- What it does: carries a robot's last reducer on the wrist, and the bearings of the shaft that drives it.
- Datum: wrist centre, z forward along the tool axis.
- Wrist body: face at z = 68, pilot bore 74, usable for 7 mm, with an O-ring in a step 78.2 across at its mouth; twelve M3 threads on a 92.5 circle, the first at 15°. A 3 mm diamond pin stands 3 mm out of the face, on the same circle at 97.5°. Behind the pilot bore is a round passage at least 49 across.
- Reducer: seats at z = 77, 90 across, with a 66 spigot reaching back to 70. Its twelve M3 screws are on an 84 circle, the first at 0°. On the same circle, at -97.5°, it has a hole for a 3 x 8 diamond pin, which is pressed into the nose and stands 4 mm proud.
- Shaft: 15 mm, in two bearings 32 x 9, at z = 27 and 48, with a 28 x 7 seal ahead of them. A retaining disc is held by four M3 on 39.
- The fork beside it leaves 104 mm.
- Zero gauge: its pin enters a 4 mm reamed hole in the rim, 4 deep, at 0° and z = 72.5.
- Load in a hard stop: 100 N·m tilt, 800 N. Grease behind, water jets outside.
- 600 a year.

Almost every surface is a seat round one axis, so the nose is turned from 6061 bar. A casting would have to be machined nearly all over anyway.

A flange 100 across, 9 thick, passes the fork with 2 mm on each side. Behind it are a short pilot for the wrist body and a snout 46 across that ends at 27. The snout's 7 mm wall takes the retaining disc's M3 threads with 2 mm to spare on either side. In front, a 66 bore centres the reducer, with a step for an O-ring at its mouth.

Two rings of twelve screws have to share the flange. They lie 15° apart, but the reducer's 90 mm case still covers part of the wrist-side heads. So those heads sink into notches 7 wide and 3.5 deep, open at the rim, with 5.5 mm of flange beneath. The nose goes on first and the reducer after it.

At 100 N·m of tilt a wrist-side screw sees at most 4 x 100 / (12 x 0.0925) = 360 N, and a straight pull of 800 N adds 70, little for an M3.

The part in CadQuery (millimetres):

```python
"""Wrist nose."""

import math
import cadquery as cq

LEAD_IN = 0.5
RING_PLAY = 0.02  # a ball bearing's outer ring slides in its seat: H7
CORD, SQUEEZED, GROOVE_WIDTH = 1.5, 0.8, 1.4  # the thin O-rings' cord; any O-ring's groove, in cords
PITCH = {3: 0.5, 4: 0.7, 5: 0.8, 6: 1, 8: 1.25, 10: 1.5, 12: 1.75}  # coarse pitches by size
TAP_DRILL = {3: 2.5, 4: 3.3, 5: 4.2, 6: 5, 8: 6.8, 10: 8.5, 12: 10.2}
CLEAR = {3: 3.4, 4: 4.5, 5: 5.5, 6: 6.6, 8: 9, 10: 11, 12: 13.5, 16: 18}
POINT = 1 / math.tan(math.radians(59))  # a 118 degree drill point's length over its radius
CENTRE = [(0, 0)]


def spigot_r(pilot):
    """The radius of what slides into a pilot bore; the play comes off it."""
    return (pilot - (0.03 if pilot <= 100 else 0.1)) / 2


def polar(r, angle):
    return r * math.cos(math.radians(angle)), r * math.sin(math.radians(angle))


def circle_of(count, diameter, start=0):
    return [polar(diameter / 2, start + 360 * k / count) for k in range(count)]


def spun(profile):
    """A solid of revolution about Z, from corners (radius, height)."""
    return cq.Workplane("XZ").polyline(profile).close().revolve(360, (0, 0, 0), (0, 1, 0))


def drill(face, d, depth, thread=0, points=CENTRE):
    """Drilled or reamed holes that enter a face; tapped if thread gives a depth."""
    core = (TAP_DRILL[d] if thread else d) / 2
    profile = [(0, 0), (d / 2, 0)]
    if thread:
        profile += [(d / 2, -thread), (core, -thread)]
    tool = spun([*profile, (core, -depth), (0, -depth - POINT * core)]).val()
    return cq.Workplane(face).pushPoints(points).eachpoint(lambda place: tool.moved(place), True)


WRIST_FRONT = 68
NOSE_FLANGE_D = 100
NOSE_FRONT = 77
NOSE_NOTCH = (7, 3.5)
NOSE_CIRCLE, NOSE_START, NOSE_PILOT, NOSE_PILOT_X = 92.5, 15, 74, 62
NOSE_POINTS = circle_of(12, NOSE_CIRCLE, NOSE_START)
J6_CASE_CIRCLE = 84
J6_CASE_POINTS = circle_of(12, J6_CASE_CIRCLE)
J6_SPIGOT = 66
J6_REAR_X = 70
SHAFT_BEARING, SHAFT_BEARINGS_AT, SHAFT_SEAL, SHAFT_COLLAR, END_PLAY = (15, 32, 9), (27, 48), (15, 28, 7), 18, 0.1  # 6002
SNOUT_D = 46
RETAINER_POINTS = circle_of(4, 39, 45)

# Each joint has one on either side; a two-pin gauge enters both only at the axis' zero. The cut begins 2 outside the rim.
NOSE_ZERO = drill(cq.Plane(origin=(NOSE_FLANGE_D / 2 + 2, 0, 72.5), xDir=(0, 1, 0), normal=(1, 0, 0)), 4, 4 + 2)
DOWEL_LENGTH, DOWEL_FIT = {3: 8, 4: 8, 6: 12, 8: 16}, 0.02

# The wrist's dowel stands 3 proud, in a sliding fit; the J6 case's dowel is pressed in for half its length.
NOSE_DOWEL_HOLE = drill(
    cq.Plane(origin=(*polar(NOSE_CIRCLE / 2, 97.5), WRIST_FRONT), xDir=(1, 0, 0), normal=(0, 0, -1)), 3 + DOWEL_FIT, 3 + 1)
J6_CASE_DOWEL_HOLE = drill(
    cq.Plane(origin=(*polar(J6_CASE_CIRCLE / 2, -97.5), NOSE_FRONT), xDir=(1, 0, 0), normal=(0, 0, 1)),
    3 - DOWEL_FIT, DOWEL_LENGTH[3] / 2 + 1)


def eased(*profile):
    """A turned profile; a third number chamfers that corner."""
    out = []
    for k, (r, z, *size) in enumerate(profile):
        for other in (profile[k - 1], profile[(k + 1) % len(profile)]) if size else ():
            share = size[0] / math.dist(other[:2], (r, z))
            out.append((r + (other[0] - r) * share, z + (other[1] - z) * share))
        out += [] if size else [(r, z)]
    return out


SNOUT_END = SHAFT_BEARINGS_AT[0]
SHAFT_SEAT_END = SHAFT_BEARINGS_AT[1] + SHAFT_BEARING[2] + END_PLAY
SHAFT_SEAL_END = SHAFT_SEAT_END + 0.4 + SHAFT_SEAL[2]
# A run-out takes a bottoming tap; it keeps a hole blind in a wall that seals.
RETAINER_HOLES = drill(
    cq.Plane(origin=(0, 0, SNOUT_END), xDir=(1, 0, 0), normal=(0, 0, -1)), 3, 8 + 3 * PITCH[3], 8, RETAINER_POINTS)


def snout(end):
    """The bore for a shaft's seal and bearings, from its far end inward, and the tip of the snout round it."""
    seal, seat = SHAFT_SEAL[1] / 2, (SHAFT_BEARING[1] + RING_PLAY) / 2
    return [(SHAFT_COLLAR / 2, end), (SHAFT_COLLAR / 2, SHAFT_SEAL_END), (seal, SHAFT_SEAL_END), (seal, SHAFT_SEAT_END, 0.3), (seat, SHAFT_SEAT_END),
            (seat, SNOUT_END, LEAD_IN), (spigot_r(SNOUT_D), SNOUT_END, LEAD_IN)]


# The step at the pilot's mouth in which an O-ring is squeezed by a fifth.
NOSE_STEP_R, NOSE_STEP_DEPTH = J6_SPIGOT / 2 + GROOVE_WIDTH * CORD, SQUEEZED * CORD
NOSE_PROFILE = eased(
    *snout(J6_REAR_X - 0.5), (spigot_r(SNOUT_D), NOSE_PILOT_X), (spigot_r(NOSE_PILOT), NOSE_PILOT_X, LEAD_IN), (spigot_r(NOSE_PILOT), WRIST_FRONT),
    (NOSE_FLANGE_D / 2, WRIST_FRONT, 0.3), (NOSE_FLANGE_D / 2, NOSE_FRONT, 0.5), (NOSE_STEP_R, NOSE_FRONT),
    (NOSE_STEP_R, NOSE_FRONT - NOSE_STEP_DEPTH), (J6_SPIGOT / 2, NOSE_FRONT - NOSE_STEP_DEPTH, LEAD_IN), (J6_SPIGOT / 2, J6_REAR_X - 0.5))

front = cq.Workplane("XY", origin=(0, 0, NOSE_FRONT))
through = NOSE_FRONT - WRIST_FRONT + 1

result = (
    spun(NOSE_PROFILE)
    .copyWorkplane(front)
    .polarArray(NOSE_CIRCLE / 2 + 4, NOSE_START, 360, len(NOSE_POINTS))
    .slot2D(8 + NOSE_NOTCH[0], NOSE_NOTCH[0])
    .cutBlind(-NOSE_NOTCH[1])
    .copyWorkplane(front)
    .pushPoints(NOSE_POINTS)
    .hole(CLEAR[3], through)
    .copyWorkplane(front)
    .pushPoints(J6_CASE_POINTS)
    .hole(3, through)
    .cut(RETAINER_HOLES)
    .cut(NOSE_DOWEL_HOLE)
    .cut(J6_CASE_DOWEL_HOLE)
    .cut(NOSE_ZERO)
)
```
